Two gears spin freely on a gearbox shaft in a model crawler, and a sliding part between them must lock either one to the shaft, or neither. The shaft is 7 mm round there with two flats 5.4 mm apart, the gears' faces stand 10 mm apart, and each gear has three windows between radii of 4.2 and 7 mm that span 52 degrees; a fork with a blade 1.9 mm thick and a throat 10.8 mm wide moves the part by 5 mm, and other pieces leave it a diameter of 28 mm. It passes up to 0.72 N m, is shifted under way so that steel strikes steel, and runs in grease; the yearly need is 5,000.

Shifting on the move means blows on small edges, so the ring is case-hardened 16MnCr5. Metal injection moulding gives the dogs, the flatted bore and the fork's groove without machining; two slides form the groove.

The body is 4.95 mm wide, half the gap between the gears, so 5 mm of travel brings it from one face to the other. Three dogs on each side stand 2 mm high. At mid-stroke they clear both gears by 0.5 mm, which is neutral.

Each dog spans 32 degrees of a 52 degree window. The 20 degrees of slack give it time to drop in while the gear turns. At a mean radius of 5.85 mm, three dogs share 720 / 5.85 = 123 N, or 41 N each.

The bore has two flats with 0.1 mm of play, so it slides as hardened. The groove is 2.1 mm wide and 10.6 mm across at its floor.

The part in build123d (millimetres):

```python
"""Dog ring."""

from math import cos, radians, sin
from build123d import *

DRAFT = 1
HARD_PLAY = 0.1
DOG_D, DOG_W, DOG_GROOVE, DOG_H, DOG_SEAT = 15, 4.95, (10.6, 2.1), 2, (7, 2.7)
SKETCH_PLANES = {"X": (Plane.YZ, 1), "Y": (Plane.XZ, -1), "Z": (Plane.XY, 1)}


def polar(radius, angle, about=(0, 0)):
    return about[0] + radius * cos(radians(angle)), about[1] + radius * sin(radians(angle))


def disc(d, at=(0, 0)):
    return Face(Wire.make_circle(d / 2, Plane((*at, 0))))


def poly(*corners):
    """A polygon. A corner (u, v, r) is rounded with r."""
    flat = [c[:2] for c in corners]
    clockwise = sum(a[0] * b[1] - a[1] * b[0] for a, b in zip(flat, flat[1:] + flat[:1])) < 0
    face = Face(Wire.make_polygon(flat[::-1] if clockwise else flat))
    for u, v, *r in corners:
        if r and r[0]:
            face = face.fillet_2d(r[0], [face.vertices().sort_by_distance((u, v, 0))[0]])
    return face


def rect(u0, v0, u1, v1, r=0):
    return poly((u0, v0, r), (u1, v0, r), (u1, v1, r), (u0, v1, r))


def flatted(d, *flats):
    """A round of diameter d, cut off at v = each of the flats."""
    return disc(d).cut(*[rect(-d, v, d, d if v > 0 else -d) for v in flats]).faces()[0]


def prism(outline, a, b, axis="Z", draft=DRAFT):
    """The outline, true at level a, drawn along the axis to level b and narrowing by its draft."""
    plane, sign = SKETCH_PLANES[axis]
    solid = Solid.extrude(outline, (0, 0, sign * (b - a)))
    if draft:
        walls = [f for f in solid.faces() if abs(f.normal_at().Z) < 0.5]
        solid = solid.draft(walls, Plane((0, 0, 0), z_dir=(0, 0, sign * (b - a))), draft)
    return solid.moved(plane.offset(sign * a).location)


def spun(profile, axis="Z", at=(0, 0)):
    """A body of revolution from corners (radius, level) or (radius, level, rounding)."""
    plane, sign = SKETCH_PLANES[axis]
    section = Plane.XZ * poly(*[(c[0], sign * c[1], *c[2:]) for c in profile])
    return Solid.revolve(section, 360, Axis.Z).moved(plane.location * Pos(*at))


def pocket(outline, mouth, floor, axis="Z", draft=DRAFT):
    add(prism(outline, mouth, floor, axis, draft), mode=Mode.SUBTRACT)


def boss(d, places, a, b, axis="Z", draft=DRAFT):
    add([prism(disc(d, at), a, b, axis, draft) for at in places])


def cut(*solids):
    add(list(solids), mode=Mode.SUBTRACT)


def sector(r0, r1, mid, span):
    inner, outer = ([polar(r, mid + span * f) for f in (-0.5, 0, 0.5)] for r in (r0, r1))
    return Face(Wire([Edge.make_three_point_arc(*outer), Edge.make_line(outer[2], inner[2]),
                      Edge.make_three_point_arc(*inner[::-1]), Edge.make_line(inner[0], outer[0])]))


def dogs(r0, r1, span, first=90):
    return [sector(r0, r1, first + 120 * k, span) for k in range(3)]


def tube(inner, outer, z0, z1):
    return spun([(inner / 2, z0), (outer / 2, z0), (outer / 2, z1), (inner / 2, z1)])


(seat, flat), (groove, groove_w) = DOG_SEAT, DOG_GROOVE
with BuildPart() as ring:
    boss(DOG_D, [(0, 0)], 0, DOG_W, draft=0)
    add([prism(dog, -DOG_H, DOG_W + DOG_H, draft=0) for dog in dogs(4.9, 6.8, 32)])
    pocket(flatted(seat + HARD_PLAY, flat + HARD_PLAY / 2, -flat - HARD_PLAY / 2), 0, DOG_W, draft=0)
    cut(tube(groove, DOG_D + 1, (DOG_W - groove_w) / 2, (DOG_W + groove_w) / 2))

result = ring.part
```
